A carbon propeller is clamped on a drone's motor by two M3 button-head screws, 12 mm apart, and this piece goes between their heads and the propeller's hub. The hub is 28 mm across and 8 mm thick, with a 4 mm hole in its middle, where a pilot centres it from below, and 3.2 mm holes for the screws. The propeller pulls upward with up to 50 N, all of which reaches the screws through this piece, at up to 5,000 rpm and in rain. Nothing limits the height above it. Propellers are changed in the field, and the yearly need is 600.

Without a cap, each 5.7 mm screw head would press on about 17 mm² of carbon. A disc 24 mm across touches some 420 mm² of the hub, and stays 2 mm inside its edge. The clamping stays mostly near the screws: spreading at about 45° through 1.9 mm of metal, it widens from 5.7 to 9.5 mm, and so presses on about 60 mm² under each head, over three times as much as without the cap.

The shape is flat, so it is laser-cut from 6061-T6 sheet, 1.9 mm thick, then deburred and anodised against the weather. The lift puts only 25 N on each screw.

The two holes are 3.4 mm, slightly wider than the hub's, so that the cap never decides where the screws go. They leave 4.3 mm of metal to the rim, and the screw heads lie wholly on the disc. There is no centre hole: the propeller is centred from below. The disc is the same on both faces and can't be fitted upside down.

CAD program (build123d, mm):

```python
"""Propeller cap."""

from build123d import *

M3_CLEAR = 3.4
DISC_T = 1.9
BELL_HUB_D = 24
PROP_HOLES = 12
BOTH = (1, -1)


def rounds(spots, d, plane=Plane.XY):
    with BuildSketch(plane) as sketch:
        with Locations(*spots):
            Circle(d / 2)
    return sketch.sketch


PROP_SCREWS = [(s * PROP_HOLES / 2, 0) for s in BOTH]

with BuildPart() as cap:
    with BuildSketch():
        Circle(BELL_HUB_D / 2)
        add(rounds(PROP_SCREWS, M3_CLEAR), mode=Mode.SUBTRACT)
    extrude(amount=DISC_T)

result = cap.part
```
